- Closes the open-topped radio shield of a cable modem, and can be taken off by hand for repair and pressed on again.
- Datum: middle of the shield, on the board; x right, y rear, z up (mm).
- Shield: outside 62 x 44, top at z=18, walls of 0.4 steel. Holes of 1.8 at z=11: ends y=±5/±15; rear x=−26/−7/8/24; front x=26/7/−8/−24.
- Coax port: body 11.8 wide and 11.8 high, on the board at x=−18, leaves through the rear wall.
- A heat sink hangs above, at z=27.5.
- The chips under the right half get warm. Signals reach 1218 MHz, so the lid must touch the shield on all four sides.
- 50,000 a year.

Contact on four sides and removal by hand both ask for springy skirts. Nickel silver, 0.2 mm and quarter hard, gives that spring and needs no plating. A progressive die cuts and folds it.

The skirts are 9.5 deep and stand 0.15 off the shield. Sixteen conical dimples, 0.4 high, point inward at the holes. A dimple's flank meets the edge of its 1.8 hole after entering 0.15 mm, although it could reach 0.25. The skirt is therefore held out by 0.1 mm and keeps pressing, and the dimple cannot rattle.

At the port the rear skirt is cut away to 12.8 wide and 12.8 above the board, which leaves 0.5 at each side and 1 mm over the body.

Twelve 2 mm holes over the right half let warm air out. They are tiny beside the 246 mm wave at 1218 MHz.

The model, in FreeCAD:

```python
"""Shield lid."""

import FreeCAD as App
import Part
from FreeCAD import Vector

COAX_X = 0
CAN_AT = (18, 8)
CAN = (62, 44)
CAN_H = 18
LID_T, LID_GAP, LID_SKIRT, LID_VENT = 0.2, 0.15, 9.5, 2
LID = tuple(v + 2 * (LID_T + LID_GAP) for v in CAN)
LID_VENTS = [(x, y) for x in (7, 15, 23) for y in (-14, -7, 7, 14)]
DIMPLE_D = 1.5
DIMPLE_H = 0.4
DIMPLE_Z = CAN_H - 7
END_DIMPLES, SIDE_DIMPLES = (-15, -5, 5, 15), (-26, -7, 8, 24)
COAX_BODY = 11.8


def block(span, run, h, r):
    """A block on z = 0 with its two top edges along y rounded."""
    box = Part.makeBox(span, run, h, Vector(-span / 2, -run / 2, 0))
    edges = [
        e for e in box.Edges
        if abs(e.CenterOfMass.z - h) < 1e-6 and abs(e.CenterOfMass.x) > 1e-6
    ]
    return box.makeFillet(r, edges)


def channel(span, run, h, t, r):
    """A sheet along y with two walls folded down to z = 0; outside sizes."""
    outer = block(span, run, h, r + t)
    inner = block(span - 2 * t, run, h - t, r)
    return outer.cut(inner)


def pan(length, width, h, t, r):
    """A sheet with four walls folded down to z = 0; outside sizes."""
    ends = channel(length, width - 2 * (r + t), h, t, r)
    sides = channel(width, length - 2 * (r + t), h, t, r).rotated(Vector(0, 0, 0), Vector(0, 0, 1), 90)
    return ends.fuse(sides).removeSplitter()


def dimples(length, width):
    """Cones round the four walls of the shield, narrowing inward."""
    size = (DIMPLE_D / 2 + DIMPLE_H, DIMPLE_D / 2, DIMPLE_H)
    end = [
        Part.makeCone(*size, Vector(-length / 2, y, DIMPLE_Z), Vector(1, 0, 0))
        for y in END_DIMPLES
    ]
    rear = [
        Part.makeCone(*size, Vector(x, width / 2, DIMPLE_Z), Vector(0, -1, 0))
        for x in SIDE_DIMPLES
    ]
    half = end + rear
    return half + [c.rotated(Vector(0, 0, 0), Vector(0, 0, 1), 180) for c in half]


lid = pan(*LID, LID_SKIRT, LID_T, LID_T).translated(Vector(0, 0, CAN_H + LID_T - LID_SKIRT))

# clear of the F port
port = COAX_BODY + 1
lid = lid.cut(
    Part.makeBox(
        port, 4 * LID_T, port,
        Vector(COAX_X - CAN_AT[0] - port / 2, LID[1] / 2 - 2 * LID_T, 0),
    )
)

lid = lid.fuse(dimples(*(v - 2 * LID_T for v in LID))).cut(dimples(*LID))

lid = lid.cut([Part.makeCylinder(LID_VENT / 2, LID_T, Vector(x, y, CAN_H)) for x, y in LID_VENTS])

result = lid.removeSplitter()
Part.show(result)
```
